- Fixed core of a water cannon's swivel joint: water runs through it, and the moving housing turns round it by worm drive.
- z = 0 is the face of the flange below, which has a 55 mm recess 4.5 deep, an O-ring between 62 and 70 mm diameter, and six M5 screw holes on a 79 circle.
- The housing slides on from above: 70 mm bore from z 11 to 66.
- Bearing 55 × 72 × 9 from z 66, then a 1 mm shim and a 2 mm circlip for a 55 shaft.
- Two O-rings in the moving part run on 55 mm at z 82.5 to 96; there is room up to z 99.
- Hardened worm at z 48, axis 44.6 mm away: normal module 2.5, pitch diameter 26.5, one start. Ratio 24:1.
- Waterway 48 mm, 12 bar. Torque 60 N·m at 20°/s; pressure pulls the joint apart with 2.9 kN.
- 60 a year.

Bronze runs well against a hardened worm and stands in water, so gear, journal and pipe can be one piece. It is turned from phosphor bronze tube.

The housing has to pass over the wheel, which limits the teeth to 69.5 mm. To carry 60 N·m within that, the 20 mm wide wheel is throated round the worm, and they touch along lines. I estimate 380 MPa on the flanks, where this bronze lasts at 425. The 24 gaps are ball-milled one by one on a dividing head; for 60 wheels a year I would rather not buy a special hob. Some 4 mm of wall stays between tooth root and water.

The foot is 88 mm across and 10 thick, threaded for the flange screws. Above it a 69.92 mm journal guides the housing, with a groove for an O-ring that keeps dirt out.

The thinnest section is under the circlip, 52 mm outside and 48 inside: 2,900 / 314 = 9 MPa.

CAD program (FreeCAD, mm):

```python
"""Gear sleeve."""

import math
import FreeCAD as App
import Part
from FreeCAD import Vector

SIDES = (-1, 1)
GROOVE_W = 4
SWIVEL_BEARING = (55, 72, 9)
FLANGE_CIRCLE = 79
SWIVEL_BORE = 48
SPIGOT_L = 4
FOOT_T = 10
BARREL_D = 86
BARREL = (11, 96)
JOURNAL_D = 70
JOURNAL_END = 24
SEAT_Z = 66
MODULE = 2.5
TEETH = 24
SHIFT = 0.5
WHEEL_TIP_D = 69.5
WORM_PITCH_D = 26.5
WORM_Z = 48
FACE_W = 20
BACKLASH = 0.1
WORM_TIP_R, THROAT_R, ROOT_ROOM, FLANK_SLOPE = WORM_PITCH_D / 2 + MODULE, WORM_PITCH_D / 2 - MODULE, 0.3 * MODULE, math.tan(math.radians(20))
SHIM_T = 1
LEAD_ANGLE = math.asin(MODULE / WORM_PITCH_D)
LEAD, WHEEL_PITCH_D = math.pi * MODULE / math.cos(LEAD_ANGLE), MODULE * TEETH / math.cos(LEAD_ANGLE)
WORM_X = (WHEEL_PITCH_D + WORM_PITCH_D) / 2 + SHIFT * MODULE

ORIGIN, AXIS_Z = Vector(0, 0, 0), Vector(0, 0, 1)


def polar(r, degrees):
    return r * math.cos(math.radians(degrees)), r * math.sin(math.radians(degrees))


def circle_of(count, d, start=0):
    return [polar(d / 2, start + 360 * k / count) for k in range(count)]


def section(profile):
    """The half section through corners (diameter, z) or (diameter, z, chamfer)."""
    corners, points = [Vector(p[0] / 2, 0, p[1]) for p in profile], []
    for k, (corner, given) in enumerate(zip(corners, profile)):
        neighbours = corners[k - 1], corners[(k + 1) % len(corners)]
        points += [corner + (n - corner).normalize() * given[2] for n in neighbours] if len(given) > 2 else [corner]
    return Part.Face(Part.makePolygon(points + [points[0]]))


def turned(profile):
    return section(profile).revolve(ORIGIN, AXIS_Z, 360)


def groove(d, root, z, width):
    """The corners of a groove in a turned profile, in the order of rising z."""
    return [(d, z), (root, z), (root, z + width), (d, z + width)]


SPIGOT_D, CIRCLIP_T, CIRCLIP_GROOVE = SWIVEL_BEARING[0], 2, 2.15


def wheel_flank(s, z):
    """Points from foot to tip of the flank that one side of the worm's thread rolls out, at z from the wheel's middle plane. The worm lies on +x."""
    pitch, climb, points = WHEEL_PITCH_D / 2, LEAD / math.tau, []
    deepest, shallowest = math.sqrt((WORM_TIP_R + ROOT_ROOM / 5) ** 2 - z ** 2), THROAT_R - ROOT_ROOM / 2
    for k in range(7):
        reach = deepest + (shallowest - deepest) * k / 6
        r, x = math.hypot(reach, z), WORM_X - reach
        thread = s * (LEAD / 4 + BACKLASH / 2 - (r - WORM_PITCH_D / 2) * FLANK_SLOPE) + climb * math.atan2(z, reach)
        contact = (pitch - x) / (s * FLANK_SLOPE * reach / r + climb * z / r ** 2)  # here the thread's normal runs through the pitch point
        turn = App.Rotation(AXIS_Z, math.degrees((thread - contact) / pitch))
        points.append(turn.multVec(Vector(x, contact, z)))
    return points


def spline(points):
    curve = Part.BSplineCurve()
    curve.interpolate(Points=points, Parameters=[float(k) for k in range(len(points))])
    return curve.toShape()


def wheel_gap():
    """The room between two teeth, curved round the worm."""
    sections = []
    for k in range(-4, 5):
        z = k * (FACE_W + 1) / 8
        near, far = (wheel_flank(s, z) for s in SIDES)
        root = Vector(WORM_X - math.sqrt((WORM_TIP_R + ROOT_ROOM) ** 2 - z ** 2), (near[0].y + far[0].y) / 2, z)
        sections.append(Part.Wire([
            spline(near[::-1]),
            Part.Arc(near[0], root, far[0]).toShape(),
            spline(far),
            Part.makeLine(far[-1], near[-1]),
        ]))
    return Part.makeLoft(sections, True, False, False, 8)


GAP_ANGLES = [360 * (k + 0.5) / TEETH for k in range(TEETH)]


def make_gear_sleeve():
    journal, neck, pilot, end, clip = JOURNAL_D - 0.08, 57, SPIGOT_D - 0.06, BARREL[1] + 2, SEAT_Z + SWIVEL_BEARING[2] + SHIM_T + CIRCLIP_T - CIRCLIP_GROOVE

    wheel = Part.makeCylinder(WHEEL_TIP_D / 2, FACE_W, Vector(0, 0, WORM_Z - FACE_W / 2))
    wheel = wheel.cut(Part.makeTorus(WORM_X, THROAT_R, Vector(0, 0, WORM_Z)))
    # the seam of the round faces lies in a gap, so that every tooth tip stays whole
    wheel.rotate(ORIGIN, AXIS_Z, GAP_ANGLES[0])

    body = turned([(0, -SPIGOT_L), (pilot, -SPIGOT_L, 0.8), (pilot, 0), (BARREL_D + 2, 0, 0.5), (BARREL_D + 2, FOOT_T, 0.5), (journal, FOOT_T), *groove(journal, JOURNAL_D - 5, 15, GROOVE_W), (journal, JOURNAL_END, 1),
                   (neck, JOURNAL_END), (neck, SEAT_Z), (SPIGOT_D, SEAT_Z), *groove(SPIGOT_D, 52, clip, CIRCLIP_GROOVE), (SPIGOT_D, end, 1), (0, end)])
    sleeve = body.fuse(wheel).removeSplitter()

    gap = wheel_gap().translated(Vector(0, 0, WORM_Z))
    sleeve = sleeve.cut([gap.rotated(ORIGIN, AXIS_Z, angle) for angle in GAP_ANGLES])

    sleeve = sleeve.cut(Part.makeCylinder(SWIVEL_BORE / 2, end + SPIGOT_L, Vector(0, 0, -SPIGOT_L)))
    return sleeve.cut([Part.makeCylinder(5 / 2, FOOT_T, Vector(x, y, 0)) for x, y in circle_of(6, FLANGE_CIRCLE, 30)])


result = make_gear_sleeve()
Part.show(result)
```
